Seal wanted between a motor's housing and its terminal box; the motor must reach IP65 and is sometimes hosed.

Sizes are from the point above the shaft's axis, midway along the box's 64 mm foot. The housing offers a flat pad 66 mm wide across the motor and longer than the box. The box's foot is 64 mm wide along the motor; across it, it covers 32 mm on one side and overhangs the pad on the other. Its floor is open in a cross: 50 × 18 mm along the motor and 14 × 54 mm across it, for leads and an earth screw. Four M4 screws stand at ±15 mm along and ±24 mm across. A lead bush lies in the housing 15.5 mm off centre, along the motor; its flush rim is 20.8 mm across and has nothing else to hold it down. Some customers have the box turned half round. 3,000 motors a year.

The overhanging part of the box has nothing to seal against, so the gasket covers only the pad: 64 mm square, with its corners cut like the box's. It is the same after half a turn, which suits both positions of the box.

Two flat faces and four screws call for a plain sheet. I use nitrile rubber 2 mm thick, cut on a steel-rule die. Squeezed to 1.6 mm, it makes up for small errors in a cast foot.

The opening follows the cross in the box's floor. At its ends 5 mm of rubber is left to the edge across the motor and 7 mm along it. Beside the bush the opening is 18 mm wide, so it laps 1.4 mm over each side of the 20.8 mm rim and keeps the bush down. The screw holes are 4.5 mm.

CAD program (build123d, mm):

```python
"""Box gasket."""

from build123d import *

CLEAR = {2.5: 2.9, 3: 3.4, 4: 4.5, 5: 5.5, 6: 6.6, 10: 11}
BOX_W = 64
BOX_CORNER = 2.5
BOX_GASKET_T = 2
BOX_SCREWS = [(x, y) for x in (-15, 15) for y in (-24, 24)]  # alike when the box is turned half round
OPENING_L, OPENING_W, BAY_L, BAY_W = 50, 18, 54, 14


def box_outline(width, near, far, z=0, stock=0):
    """A rectangle with its corners cut; stock stands on the far side."""
    x, c = width / 2, BOX_CORNER
    half = [(x - c, -near), (x, c - near), (x, far - c), (x - c - stock, far + stock)]
    with BuildSketch(Plane.XY.offset(z)) as outline:
        Polygon(*half, *[(-x, y) for x, y in half[::-1]], align=None)
    return outline.sketch


def floor_opening(z=0):
    with BuildSketch(Plane.XY.offset(z)) as opening:
        RectangleRounded(OPENING_L, OPENING_W, 6)
        RectangleRounded(BAY_W, BAY_L, 6)
        fillet([v for v in opening.vertices() if abs(v.X) < BAY_W / 2 + 0.1 and abs(v.Y) < OPENING_W / 2 + 0.1], 3)
    return opening.sketch


def box_gasket_outline():
    with BuildSketch() as outline:
        add(box_outline(BOX_W, BOX_W / 2, BOX_W / 2))
        add(floor_opening(), mode=Mode.SUBTRACT)
        with Locations(*BOX_SCREWS):
            Circle(CLEAR[4] / 2, mode=Mode.SUBTRACT)
    return outline.sketch


with BuildPart() as gasket:
    extrude(box_gasket_outline(), BOX_GASKET_T)

result = gasket.part
```
